A cable box is screwed to the side of a robot's elbow housing, and the joint must keep out oily coolant mist and dust to IP54. The seal between them is yours.

Both faces are milled flat. Datum: the middle of the joint, x across and z up.
- Housing pad: 90.9 x 104.9 mm, corners about 10 mm.
- Box floor: 89.3 x 113.3 mm, corners about 10 mm.
- Cable port through both: 44 x 42 mm, corners 12 mm, centred at x = -8, z = +6.
- Four M5 screws at x = ±13, z = ±40 clamp the joint.
- Two M4 threads pass right through the box floor at x = 23, z = 22 and z = -10. They must be closed too.

The joint is opened only for repairs. The box's position allows 1.5 mm between the faces. Quantity: 300 a year.

Oily mist rules out natural rubber, so the gasket is nitrile sheet, 1.5 mm thick to suit the gap. At this volume it is laser-cut, which needs no die.

The outline is 88 x 104 mm with 10 mm corners. The box floor limits the width and the housing pad the height, so the gasket stays inside both and no lip hangs out to catch coolant.

The port is cut to its full 44 x 42 mm, so that no rubber stands in the way of the leads. The screw holes are 5.5 mm. The narrowest land is 9 mm, between a screw hole and the outer edge. To the port there is 10 mm.

The side away from the port is left whole. There the sheet covers both M4 threads and closes them without separate plugs.

The model, in FreeCAD:

```python
"""Box gasket, laid flat about the middle of the joint: X is the brief's x, Y is its z, and the thickness rises along Z from the housing pad."""

import FreeCAD as App
import Part
from FreeCAD import Vector

GASKET_T = 1.5
HARNESS_X = 75
HARNESS_Z = 192
HARNESS_W = 90
HARNESS_H = 114
HARNESS_Y = -64
X, Y, Z = Vector(1, 0, 0), Vector(0, 1, 0), Vector(0, 0, 1)
CLEAR = {3: 3.4, 4: 4.5, 5: 5.5, 6: 6.6, 8: 9, 10: 11, 12: 13.5, 16: 17.5}


def across(way):
    """The two axes that lie across a way, in the order X, Y, Z."""
    return [a for a in (X, Y, Z) if abs(a.dot(way)) < 0.5]


def grid(at, way, us, vs):
    u, v = across(way)
    return [at + u * a + v * b for a in us for b in vs]


def both(size):
    return (-size, size)


def rounded_plate(w, h, r, thickness, u=0, v=0):
    """A flat plate with rounded corners, centred on (u, v)."""
    plate = Part.makeBox(w, h, thickness, Vector(u - w / 2, v - h / 2, 0))
    upright = [e for e in plate.Edges if abs(e.Vertexes[0].Z - e.Vertexes[1].Z) > thickness / 2]
    return plate.makeFillet(r, upright)


def pierce(blank, points, d, thickness):
    """Holes in a flat blank."""
    return blank.cut([Part.makeCylinder(d / 2, thickness + 2, Vector(u, v, -1)) for u, v in points])


HARNESS_PAD = Vector(HARNESS_X, HARNESS_Y, HARNESS_Z)
HARNESS = HARNESS_PAD - Y * GASKET_T
HARNESS_SCREWS = grid(HARNESS, Y, both(13), both(40))
HARNESS_PORT, PORT_SIZE = HARNESS + Vector(-8, 0, 6), ((44, 42), 12)  # four motor leads pass it, with their plugs; its sides and corners


def on_box(points):
    return [(p.x - HARNESS_X, p.z - HARNESS_Z) for p in points]


def box_gasket(thickness):
    blank = rounded_plate(HARNESS_W - 2, HARNESS_H - 10, 10, thickness)
    blank = blank.cut(rounded_plate(*PORT_SIZE[0], PORT_SIZE[1], thickness, *on_box([HARNESS_PORT])[0]))
    return pierce(blank, on_box(HARNESS_SCREWS), CLEAR[5], thickness)


result = box_gasket(GASKET_T)
Part.show(result)
```
